Two of these, 340 mm apart, form the backbone of a robot gripper. Nearly everything else on the gripper is fixed to them.

Datum: underside of the column's foot plate; x from the column's axis.
- Foot plate: M10 from above at x ±40.
- M8 from the side, 30 mm down: pad bracket at x −75, 10, 95; hook guides at −515, −400.
- M8 pairs from the side, 15 and 45 mm down: cross bars at −550 and 480.
- Jaw post: M8 at x −156 (45 down) and −250 (15 down); 10 mm dowels at the crossed places.
- Valves, ejector and sensor on top: M5 at 88, 192, 298, 412, −479, −431. Release valve on the side: M5 at 398, 442.
- The closing jaw bends it by up to 290 N m in the upright plane.
- Low mass; 600 a year.

The neighbours ask for many holes in flat faces and nothing else, so a solid flat bar is the natural shape. A tube would need inserts for the threads and would crush under the side screws.

I take 30 × 60 mm aluminium bar, on edge, sawn to 1,060 mm so that it runs 15 mm past the outermost screws. The weakest section under the jaw's pull is at its post, where a screw hole and a dowel hole lie one above the other. There the 290 N m gives about 21 MPa, so aluminium is ample.

The 60 mm height puts the screw pairs 15 mm from each edge. The 30 mm width gives the dowels a long seat and leaves room for the threads on top. The M8 side screws pass right through, so their threads lie in the neighbours. All holes are drilled, tapped and reamed in a jig, and one pattern serves both sides of the gripper.

The model, in build123d:

```python
"""Rail. The origin is the middle of the bar: x = -35 from the column's axis, and 30 below the underside of the foot plate; Z is up.
The constants count x from the column's axis, and heights from the robot's tool face, 170 above that underside."""

from collections import namedtuple
from math import acos, cos, radians, sin, tan
from build123d import *

STOCK = 3
LEAD_IN = 0.5
EDGE_BREAK = 1
PITCH = {3: 0.5, 4: 0.7, 5: 0.8, 6: 1, 8: 1.25, 10: 1.5, 12: 1.75, 16: 2, 20: 2.5}
CLEAR = {3: 3.4, 4: 4.5, 5: 5.5, 6: 6.6, 8: 9, 10: 11, 12: 13.5, 16: 17.5, 20: 22}


def polar(r, angle, centre=(0, 0)):
    return centre[0] + r * cos(radians(angle)), centre[1] + r * sin(radians(angle))


def corners_of(w, h):
    return [(w / 2, h / 2), (-w / 2, h / 2), (-w / 2, -h / 2), (w / 2, -h / 2)]


def outline(corners):
    """A face through corners (x, y, radius)."""
    edges, ends = [], []
    for before, here, after in zip([corners[-1], *corners], corners, [*corners[1:], corners[0]]):
        p, r = Vector(here[:2]), here[2] if len(here) > 2 else 0
        a, b = (Vector(before[:2]) - p).normalized(), (Vector(after[:2]) - p).normalized()
        half = acos(a.dot(b)) / 2
        ends.append((p + a * (r / tan(half)), p + b * (r / tan(half))))
        if r:
            edges.append(Edge.make_three_point_arc(ends[-1][0], p + (a + b).normalized() * (r / sin(half) - r), ends[-1][1]))
    edges += [Edge.make_line(a[1], b[0]) for a, b in zip(ends, [*ends[1:], ends[0]])]
    face = Face(Wire(edges))
    return face if face.normal_at().Z > 0 else -face


def rect(x0, y0, x1, y1, r=0):
    return outline([(x0, y0, r), (x1, y0, r), (x1, y1, r), (x0, y1, r)])


def turned(profile, at=Plane.XY):
    """A solid of revolution about the plane's Z, through corners (r, z, radius)."""
    return at * Solid.revolve(Plane.XZ * outline(profile), 360, Axis.Z)


def prism(face, z0, z1):
    return Solid.extrude(Pos(0, 0, z0) * face, (0, 0, z1 - z0))


Seat = namedtuple("Seat", "name at face bores cored holes lead edge", defaults=(0, (), 0, (), 0, 0))
Holes = namedtuple("Holes", "kind size depth points sunk head countersink", defaults=(0, None, 0))


def near(at, z):
    return Plane((*at, z))


def pilot_depth(holes):
    return holes.depth + 3 * PITCH[holes.size]


def hole_shapes(at, holes):
    r, depth = holes.size / 2, holes.depth
    if holes.kind == "tap":
        core, floor = r - PITCH[holes.size] / 2, pilot_depth(holes)
        profile = [(r, 0.5), (r, -depth), (core, -depth), (core, -floor), (0, -floor - core * tan(radians(20)))]
    elif holes.head:
        profile = [(holes.head[0] / 2, 0.5), (holes.head[0] / 2, -holes.head[1]), (r, -holes.head[1]), (r, -depth), (0, -depth)]
    elif holes.countersink:
        profile = [(holes.countersink / 2 + 0.5, 0.5), (r, r - holes.countersink / 2), (r, -depth), (0, -depth)]
    else:
        profile = [(r, 0.5), (r, -depth), (0, -depth)]
    shape = turned([(0, 0.5), *profile])
    return [at.location * Pos(x, y, -holes.sunk) * shape for x, y in holes.points]


def seat_shapes(seat):
    """What the machines take away at a seat."""
    shapes, profile, level = [], [], -LEAD_IN
    if isinstance(seat.face, tuple):
        shapes.append(seat.at * prism(rect(-seat.face[0] / 2, -seat.face[1] / 2, seat.face[0] / 2, seat.face[1] / 2, 10), 0, STOCK + 2))
    elif seat.face:
        profile = [(seat.face / 2, STOCK + 2), (seat.face / 2, 0)]
    if seat.bores:
        mouth = seat.bores[0][0] / 2 + LEAD_IN
        profile += [(mouth, 0)] if profile else [(mouth, STOCK + 2), (mouth, 0)]
        for k, (d, depth) in enumerate(seat.bores):
            profile += [(d / 2 + 2 * LEAD_IN, level), (d / 2, level - 2 * LEAD_IN)] if 0 < k == seat.lead else [(d / 2, level)]
            profile.append((d / 2, -depth))
            level = -depth
    if profile:
        shapes.append(turned([(0, STOCK + 2), *profile, (0, profile[-1][1])], seat.at))
    if seat.edge:
        r, reach = seat.edge / 2, 2 * EDGE_BREAK
        shapes.append(turned([(r - reach, EDGE_BREAK), (r + EDGE_BREAK, -reach), (r + EDGE_BREAK, EDGE_BREAK)], seat.at))
    return shapes, [shape for holes in seat.holes for shape in hole_shapes(seat.at, holes)]


def machine(seats):
    """Cuts the seats from the piece that is being built: faces and bores, then holes."""
    for seat in seats:
        for shapes in seat_shapes(seat):
            if shapes:
                add(shapes, mode=Mode.SUBTRACT)


def through(screw, depth, points, head=None):
    return Holes("drill", CLEAR[screw], depth + 1, points, 0, head)


Sawn = namedtuple("Sawn", "w h wall length mitres seats edge", defaults=((0, 0), (), 0))


def moved(points, dx, dy):
    return [(x + dx, y + dy) for x, y in points]


def drilled(z, *holes):
    return [Seat("holes", near((0, 0), z), holes=holes)]


RAIL_TOP = -170
RAIL_W, RAIL_H, RAIL_X, RAIL_Y = 30, 60, (-565, 495), 170
RAIL_Z = RAIL_TOP - RAIL_H / 2
RAIL_MID = sum(RAIL_X) / 2
END_X = (RAIL_X[0] + RAIL_W / 2, RAIL_X[1] - RAIL_W / 2)
POST_X = -156
PAIR = (-15, 15)
POST_T = 20
POST_HEAD = -250
FOOT_SCREWS, BRACKET_SCREWS, HANGER_SCREWS = corners_of(80, 2 * RAIL_Y), [(x, RAIL_Z) for x in (-75, 10, 95)], [(x, RAIL_Z) for x in (-515, -400)]
BAR_SCREWS = [(x, RAIL_Z + z) for x in END_X for z in PAIR]
JAW_SCREWS, JAW_DOWELS, JAW_DOWEL = *([(x, RAIL_Z + z) for x, z in zip((POST_X, POST_HEAD), PAIR[::way])] for way in (1, -1)), (10, RAIL_W + POST_T)
Device = namedtuple("Device", "x w h height")
VALVES, EJECTOR, SENSOR, BLOW_OFF = Device(140, 90, 50, 46), Device(355, 100, 40, 66), Device(-455, 34, 24, 66), Device(420, 30, 44, 34)


def device_screws(device):
    return [(side * (device.w / 2 + 7), 0) for side in (-1, 1)]


RAIL = Sawn(RAIL_W, RAIL_H, 0, RAIL_X[1] - RAIL_X[0], seats=[
    *drilled(RAIL_H / 2, Holes("tap", 10, 22, [(x - RAIL_MID, 0) for x, y in FOOT_SCREWS[:2]]), Holes("tap", 5, 12, [p for device in (VALVES, EJECTOR, SENSOR) for p in moved(device_screws(device), device.x - RAIL_MID, 0)])),
    Seat("side", Plane.XZ.offset(RAIL_W / 2), holes=[through(8, RAIL_W, moved([*BRACKET_SCREWS, *HANGER_SCREWS, *BAR_SCREWS, *JAW_SCREWS], -RAIL_MID, -RAIL_Z)),
                                                     Holes("ream", JAW_DOWEL[0], RAIL_W + 1, moved(JAW_DOWELS, -RAIL_MID, -RAIL_Z)), Holes("tap", 5, 12, moved(device_screws(BLOW_OFF), BLOW_OFF.x - RAIL_MID, 0))])])
sawn = RAIL

with BuildPart() as part:
    with BuildSketch(Plane.YZ):
        if not sawn.h:
            Circle(sawn.w / 2)
            Circle(sawn.w / 2 - sawn.wall, mode=Mode.SUBTRACT)
        elif sawn.wall:
            RectangleRounded(sawn.w, sawn.h, 2 * sawn.wall)
            RectangleRounded(sawn.w - 2 * sawn.wall, sawn.h - 2 * sawn.wall, sawn.wall, mode=Mode.SUBTRACT)
        else:
            Rectangle(sawn.w, sawn.h)
    extrude(amount=sawn.length / 2 + sawn.w, both=True)
    for end, mitre in zip((-1, 1), sawn.mitres):
        split(bisect_by=Plane((end * sawn.length / 2, 0, 0), z_dir=(*polar(end, -mitre), 0)), keep=Keep.BOTTOM)
    if sawn.edge:
        chamfer([edge for end in part.faces().filter_by(Axis.X) for edge in end.outer_wire().edges()], sawn.edge)
    machine(sawn.seats)

result = part.part
```
